Needed: 200,000 a year of the right-hand dark lens for a clip-on worn over spectacles, polarized, filter category 3 and blocking ultraviolet to 400 nm. With the datum on the hinge axis at the wearer's midline (x to the lens's side, y back, z up), it is riveted to the front of a flat metal tab at y = −0.75 that reaches out to x = 12.6, through 1.3 mm holes at x = 10.25, z = −9.5 and x = 10.9, z = −14.5. It must cover a spectacle lens 52 mm wide and 36 mm high that starts between x = 8 and 10 with its top at z = −5, keep in front of rims that reach forward to y = 3.65, end before x = 72 and weigh no more than 3.5 g.

Triacetate sheet with the polarizing film already inside can meet all the optical demands in one bought material. The lens is cut from it, bent hot and then pierced, so the holes don't distort. At 1 mm thick it weighs 21 cm² × 0.1 cm × 1.3 = 2.7 g. Glass at 2 mm would weigh 10.5 g.

The outline is 59 × 42 mm and ends at x = 66. It is a smooth closed curve without corners that could start a crack. The upper hole's centre sits about 3 mm from the edge, more than two hole diameters.

The lens is flat to x = 13, so it lies fully on the tab. Beyond that it curves back at a 350 mm radius, about an upright axis only, which bends the film without stretching it. At the temple edge the curve brings it back 53² / 700 = 4.0 mm, to y = 3.3, still in front of the rims. A 250 mm radius would touch them.

CAD program (CadQuery, mm):

```python
"""Right lens. Here z = 0 lies 42.5 below the hinge axis; x and y are the brief's."""

import math

import cadquery as cq

LENS_OUTLINE = [(42.1, 41.9), (51.7, 41.2), (58.1, 39.9), (62.9, 37.6), (65.9, 25.1), (64.4, 14.4), (60.8, 6), (51.7, 1),
                (40.9, 0), (25.7, 1.2), (15.2, 5.7), (10.7, 13), (7.7, 24.2), (7.1, 29.2), (8.4, 36.7), (15.8, 40.2),
                (25.8, 41.5)]
LENS_T, LENS_R = 1, 350
LENS_FLAT_X = 13  # flat over the bridge tab, then curved about an upright axis only
RIVETS = [(10.25, 33), (10.9, 28)]
RIVET_D = 1.3
SHAFT_D = 1.5
LENS_Y = -SHAFT_D / 2


def arc_point(radius, angle):
    """Point on the lens curve, the angle measured from the end of the flat."""
    a = math.radians(angle)
    return (LENS_FLAT_X + radius * math.sin(a), LENS_Y + LENS_R - radius * math.cos(a))


seat = (
    cq.Workplane("XY")
    .moveTo(0, LENS_Y)
    .lineTo(LENS_FLAT_X, LENS_Y)
    .threePointArc(arc_point(LENS_R, 7.5), arc_point(LENS_R, 15))
    .lineTo(*arc_point(LENS_R + LENS_T, 15))
    .threePointArc(arc_point(LENS_R + LENS_T, 7.5), (LENS_FLAT_X, LENS_Y - LENS_T))
    .lineTo(0, LENS_Y - LENS_T)
    .close()
    .extrude(50, both=True)
)

lens = (
    cq.Workplane("XZ")
    .spline(LENS_OUTLINE, periodic=True, makeWire=True)
    .pushPoints(RIVETS)
    .circle(RIVET_D / 2)
    .extrude(10, both=True)
    .intersect(seat)
)

result = lens
```
